- Closes the back of a welded steel chassis and holds the rear end of the pin on which the rear axle rocks.
- Datum: the middle of the deck's rear edge, at the deck's top face.
- It fits between two side plates 540 mm apart and 46 mm deep, and the 6 mm deck butts against its front face. Its rear face is flush with the side plates' ends, 5 mm behind the deck.
- The pin is 16 mm, runs front to back, and lies 30 mm below the datum on the centreline. Its other end sits in a cross tube 52 mm ahead of this part, and both holes must line up.
- Load: up to 2,000 N on the axle, whose castors trail by 35 mm. With their wheels to the rear, up to 2,230 N comes here, pushing the pin upward; with them to the front, up to 270 N pushes it downward.
- Dust and wet mortar; people touch the lower edge.
- Quantity: 200 a year.

The space between deck and side plates leaves a flat strip, 540 × 46 × 5 mm. S235 suits it because it is welded on three sides, and a laser-cut blank needs no tooling.

The one hole matters. It is reamed to 16 mm after welding, since weld shrinkage would otherwise move it out of line with the hole in the tube. A 0.5 mm chamfer on the rear face leads the pin in.

The pin's other support is the tube's rear wall, 56 mm ahead of this plate, middle to middle. The castors' wheels can stand 62.5 mm behind that wall, so the plate takes 2,000 × 62.5 / 56 = 2,230 N. It bears on 16 × 4.5 mm, which is 31 MPa, little for S235. The pin pushes upward, where 22 mm of plate stands above the hole; the 8 mm below it carries little, 270 N at most.

The outline is broken 0.3 mm for hands, and the plate is powder coated with the chassis. The reamed hole is plugged for that, since the pin has only 0.06 mm of play and a coat would close it.

The part in CadQuery (millimetres):

```python
"""Rear plate. Its origin is the middle of the rear face's upper edge, 5 mm behind the datum; y points to the rear and z up."""

import cadquery as cq

LEAD = 0.5  # lead-in chamfer
EDGE_BREAK = 0.3  # on cut edges that a hand meets; where neither tumbler nor mill breaks them it is drawn, and done by hand
BASE_W = 550
DECK_Z = 300
CHEEK_T = 5
SKIRT_H = 46
BEAM_Z = 270
AXLE_PIN_D = 16


def make_rear_plate(broken=True):
    plate = (
        cq.Workplane("XZ")
        .center(0, -SKIRT_H / 2)
        .rect(BASE_W - 2 * CHEEK_T, SKIRT_H)
        .extrude(CHEEK_T)
    )
    if broken:
        plate = plate.faces("<Y or >Y").edges().chamfer(EDGE_BREAK)
    return (
        plate.copyWorkplane(cq.Workplane("ZX", origin=(0, 0, BEAM_Z - DECK_Z)))
        .pushPoints([(0, 0)])
        .cskHole(AXLE_PIN_D, AXLE_PIN_D + 2 * LEAD, 90)
    )


result = make_rear_plate()
```
